Behind the wearer's right buttock, an exoskeleton's hip has an angular metal knuckle that needs a smooth cover. Draw it for the left hand; it is made mirrored. From the pivot axis, outboard and up positive, the knuckle's corners are (9, 16.5), (-9, 16.5), (-27, -19) and (9, -17.5), with radii of 1, 12, 7 and 1 mm, and it is 26 mm long. A 15 mm plate lies on its outboard face and ends flush with its rear. Washers and a hub turn against the front face and must stay free. An M8 thread on the axis is open at the rear. The cover bears no load but meets rain, mud and clothing. Quantity: 150 a year.

With no load to carry, the cover only has to be round, light and cheap in small numbers. I print it in PA12 and dye it; a mould for 150 a year wouldn't pay.

It is a cup of 45 mm diameter with a 1.5 mm wall and floor. Its centre is shifted 5.5 mm inboard and 2.5 mm down from the pivot, since the knuckle's long corner points that way. With its 7 mm radius, that corner just fits inside the 42 mm bore.

The wall is cut away from 3 mm outboard of the axis, to let the plate pass, while the floor stays a full disc and covers part of the plate's end. The cup stops 0.5 mm short of the knuckle's front face, clear of the turning washers. A 2 mm radius round the rear edge keeps clothing from catching. One M8 screw through an 8.4 mm hole holds it.

CAD program (build123d, mm):

```python
"""Hip cap."""

import math
from functools import cache
from build123d import *

CLEAR = {3: 3.4, 3.5: 4, 4: 4.5, 5: 5.5, 6: 6.6, 8: 8.4}
PIVOT_SCREW = 8
KNUCKLE_L = 26
KNUCKLE_FLAT = 9
KNUCKLE_EDGES = (-17.5, 16.5)
CAP_D, CAP_AT, CAP_WALL, CAP_OPEN = 45, (-5.5, -2.5), 1.5, 3
FLIP = Rot(180, 0, 0)
UP = (0, 0, 1)


def outline(corners):
    """A face from corners (x, y) or (x, y, radius)."""
    points, ends, edges = [Vector(c[0], c[1]) for c in corners], [], []
    for k, corner in enumerate(corners):
        here, radius = points[k], corner[2] if len(corner) > 2 else 0
        back, on = (points[k - 1] - here).normalized(), (points[(k + 1) % len(points)] - here).normalized()
        half = math.radians(back.get_angle(on)) / 2
        cut = radius / math.tan(half)
        ends.append((here + back * cut, here + (back + on).normalized() * (radius / math.sin(half) - radius), here + on * cut) if cut > 0.01 else (here, None, here))
    for k, (start, middle, end) in enumerate(ends):
        if (start - ends[k - 1][2]).dot(points[k] - points[k - 1]) <= 0:
            raise ValueError(f"the radii at {corners[k - 1]} and {corners[k]} overlap")
        edges.append(Edge.make_line(ends[k - 1][2], start))
        if middle is not None:
            edges.append(Edge.make_three_point_arc(start, middle, end))
    face = Face(Wire(edges))
    return face if face.normal_at().Z > 0 else -face


def discs(diameter, *centres, mode=Mode.ADD):
    with Locations(*centres):
        Circle(diameter / 2, mode=mode)


def holes(diameter, *centres):
    discs(diameter, *centres, mode=Mode.SUBTRACT)


def cored(d, depth, *places):
    """Holes that are printed with the piece."""
    for place in places:
        add(Solid.make_cylinder(d / 2, depth + 0.5, Plane(place * FLIP).offset(-0.5)), mode=Mode.SUBTRACT)


def prism(corners, low, high, mode=Mode.ADD, on=Pos()):
    add(on * Solid.extrude(Pos(0, 0, low) * outline(corners), (0, 0, high - low)), mode=mode)


def box(x0, x1, y0, y1, radius=0):
    return [(x0, y0, radius), (x1, y0, radius), (x1, y1, radius), (x0, y1, radius)]


KNUCKLE_OUTLINE = [(KNUCKLE_FLAT, KNUCKLE_EDGES[1], 1), (-9, KNUCKLE_EDGES[1], 12), (-27, -19, 7), (KNUCKLE_FLAT, KNUCKLE_EDGES[0], 1)]
CAP_BACK = -KNUCKLE_L / 2 - CAP_WALL


@cache
def make_hip_cap():
    """Drawn round a left knuckle; only the right hip carries one."""
    with BuildPart() as part:
        with BuildSketch(Plane.XY.offset(CAP_BACK)):
            discs(CAP_D, CAP_AT)
            holes(CLEAR[PIVOT_SCREW], (0, 0))
        extrude(amount=KNUCKLE_L + CAP_WALL - 0.5)
        fillet(part.faces().sort_by(Axis.Z)[0].outer_wire().edges(), 2)
        extrude(Pos(0, 0, -KNUCKLE_L / 2) * Face(outline(KNUCKLE_OUTLINE).outer_wire().offset_2d(0.3)), KNUCKLE_L, UP, mode=Mode.SUBTRACT)
        cored(CAP_D - 2 * CAP_WALL, KNUCKLE_L, Pos(*CAP_AT, KNUCKLE_L / 2))
        prism(box(CAP_OPEN, CAP_D, -CAP_D, CAP_D), -KNUCKLE_L / 2, KNUCKLE_L, Mode.SUBTRACT)
    return part.part


shape = make_hip_cap()
plane = Plane.XY

with BuildPart() as part:
    add(shape)
    mirror(about=plane, mode=Mode.REPLACE)

result = part.part
```
